The cutting deck of a robotic mower hangs from one piece that holds the cutting motor, slides on two upright rods and keeps wet grass off the motor's sides. Datum: the motor's axis and mounting face, with the deck at its lowest. The motor is 58 mm across, with four M4 threads on a 24 mm radius; a 35 mm hub on its shaft must pass through from above. An arm for a second cutter bears from below at z −3. The 8 mm rods, at y ±61, are free from z 78 to 212, and the deck travels up 65 mm. It rests on a lift nut at x −66, z 126, where an 8 mm screw and, at y 18, an 8.2 mm post, 7.8 mm at its tip, pass through. Below that height the barrel runs in an 82 mm collar, with a 71 mm bellows cuff round its top. The deck weighs 2 kg, and a hump may lift it anywhere within 280 mm of the axis. Yearly need: 20,000.

A hump far off the axis tries to tilt the deck, so the guides come first. Of the 134 mm of free rod, 65 mm is travel, which leaves 69 mm. Each guide takes 64 mm of that and holds a 15 x 24 mm ball bushing at either end, with centres 40 mm apart. A push F at 280 mm loads each bushing by F x 280 / 80 = 3.5 F. Plain bushes with friction 0.2 would resist with 2.8 F and jam.

The cup is injection moulded in PA6-GF30, stiff and able to stand a warm motor. A mould can't hold a bushing seat, so the four seats are cored small and reamed to 14.97 mm for a light grip. Dry nylon grows by about 0.2% as it takes up moisture, which would widen a seat by 0.03 mm and free its bushing, so the cups must be conditioned before they are reamed.

Barrel, guides and lift lug join in one 3 mm flange with ribs. The barrel's wall is about 2.7 mm and clears the motor by at least 1.9 mm. Its 3 mm floor has a 38 mm opening for the hub.

CAD program (CadQuery, mm):

```python
"""Motor cup. Each guide holds two ball bushings, so that a hump under any edge of the deck lifts it without cocking.
Z = 0 lies at the blades, 30 mm below the motor's mounting face."""

import math
import cadquery as cq

DECK_X = -25
WALL = 3
DRAFT = 0.6
MOTOR_Z = 30
MOTOR_SCREW_R = 24
CUP_TOP = 159
CUP_R = 35.5
ROD_Y = 61
BALL_BUSH = (15, 24)
GUIDE_LOW = 111
GUIDE_HIGH = 175
BUSH_DRILL, BUSH_SEAT = 14.75, 14.97         # reamed, so that the nylon grips each ball bushing by 0.03
LIFT_X = DECK_X - 66
FLOAT_POST_Y = 18


def tan(degrees):
    return math.tan(math.radians(degrees))


def oblong(x, y, length, width, radius):
    return [(x + sx * length / 2, y + sy * width / 2, radius) for sx, sy in ((1, -1), (1, 1), (-1, 1), (-1, -1))]


def outline(corners, z=0, inset=0):
    """The wire through counter-clockwise corners (x, y, radius) at height z, moved inward by inset."""
    points, arcs = [cq.Vector(x, y, z) for x, y, _ in corners], []
    for k, point in enumerate(points):
        a, b = (point - points[k - 1]).normalized(), (points[(k + 1) % len(points)] - point).normalized()
        turn = math.atan2(a.cross(b).z, a.dot(b))
        inward = cq.Vector(-a.y - b.y, a.x + b.x, 0).normalized()
        corner = point + inward * (inset / math.cos(turn / 2))
        radius = corners[k][2] - inset * math.copysign(1, turn)
        run, bulge = radius * abs(math.tan(turn / 2)), radius * (1 / math.cos(turn / 2) - 1)
        arcs.append((corner - a * run, corner + inward * math.copysign(bulge, turn), corner + b * run))
    edges = []
    for k, arc in enumerate(arcs):
        edges.append(cq.Edge.makeThreePointArc(*arc))
        edges.append(cq.Edge.makeLine(arc[2], arcs[(k + 1) % len(arcs)][0]))
    return cq.Wire.assembleEdges(edges)


def drafted(corners, z0, z1, draft=1):
    """A prism that narrows from z0 to z1."""
    return cq.Solid.makeLoft([outline(corners, z0), outline(corners, z1, abs(z1 - z0) * tan(draft))], True)


def pin(x, y, z0, z1, d):
    """A round post or hole from z0 to z1. It measures d at z1, and widens toward z0."""
    height = abs(z1 - z0)
    return cq.Solid.makeCone(d / 2 + height * tan(DRAFT), d / 2, height, cq.Vector(x, y, z0), cq.Vector(0, 0, math.copysign(1, z1 - z0)))


def rib(a, b, root, tip, width=2):
    """An upright rib from a to b."""
    dx, dy = b[0] - a[0], b[1] - a[1]
    length = math.hypot(dx, dy)
    blade = drafted(oblong(length / 2, 0, length, width, 0.5), tip, root, draft=-DRAFT)
    return blade.moved(cq.Location(cq.Vector(*a, 0), cq.Vector(0, 0, 1), math.degrees(math.atan2(dy, dx))))


def turned(*profile):
    """A solid of revolution about Z from (radius, z) points."""
    return cq.Workplane("XZ").polyline(profile).close().revolve(360, (0, 0, 0), (0, 1, 0))


SIDES = (-1, 1)                              # left, right
MAIN_SEAT = MOTOR_Z - WALL

flange, reach, (bush_d, bush_l) = CUP_TOP - WALL, LIFT_X - DECK_X, BALL_BUSH
plan = [(44, -28, 22), (44, 28, 22), (0, ROD_Y + 18, 11), (-34, 36, 20), (reach - 11, FLOAT_POST_Y + 11, 9), (reach - 11, -11, 9), (-40, -26, 20), (0, -ROD_Y - 18, 11)]

cup = turned(
    (0, MAIN_SEAT), (CUP_R - 1.9, MAIN_SEAT), (CUP_R, flange), (CUP_R + 0.4, CUP_TOP), (CUP_R + 0.2, GUIDE_HIGH), (0, GUIDE_HIGH)
).union(drafted(plan, CUP_TOP, flange))

for s in SIDES:
    for end in (GUIDE_LOW, GUIDE_HIGH):
        cup = cup.union(pin(0, s * ROD_Y, flange + 1, end, bush_d + 4.6))
    for x in (-5, 5):
        cup = cup.union(rib((x, s * (CUP_R - 1.5)), (x, s * (ROD_Y - 6)), flange + 1, GUIDE_HIGH - 1))
for y in (-7, 9):
    cup = cup.union(rib((1 - CUP_R, y), (reach + 8, y), flange + 1, CUP_TOP + 6))

motor_seat = cq.Workplane("XY", origin=(0, 0, MAIN_SEAT))
lift_seat = cq.Workplane("XY", origin=(reach, 0, flange))
cup = (
    cup.cut(turned((0, MOTOR_Z), (CUP_R - 4.6, MOTOR_Z), (CUP_R - 2.4, GUIDE_HIGH), (0, GUIDE_HIGH)))
    .cut(motor_seat.circle(38 / 2).extrude(WALL))
    .cut(motor_seat.polarArray(MOTOR_SCREW_R, 45, 360, 4).circle(4.5 / 2).extrude(WALL))
    .cut(lift_seat.circle(10 / 2).extrude(WALL))
    .cut(lift_seat.center(0, FLOAT_POST_Y).circle(9 / 2).extrude(WALL))
)

for s in SIDES:
    cup = cup.cut(pin(0, s * ROD_Y, GUIDE_HIGH, GUIDE_LOW, bush_d - 3))
for end, way in ((GUIDE_LOW, 1), (GUIDE_HIGH, -1)):
    bored = turned((0, end), (BUSH_SEAT / 2 + 0.5, end), (BUSH_SEAT / 2, end + way * 0.5), (BUSH_SEAT / 2, end + way * bush_l), (BUSH_DRILL / 2, end + way * bush_l),
                   (0, end + way * (bush_l + BUSH_DRILL / 2 * tan(31))))
    for s in SIDES:
        cup = cup.cut(bored.translate((0, s * ROD_Y, 0)))

result = cup
```
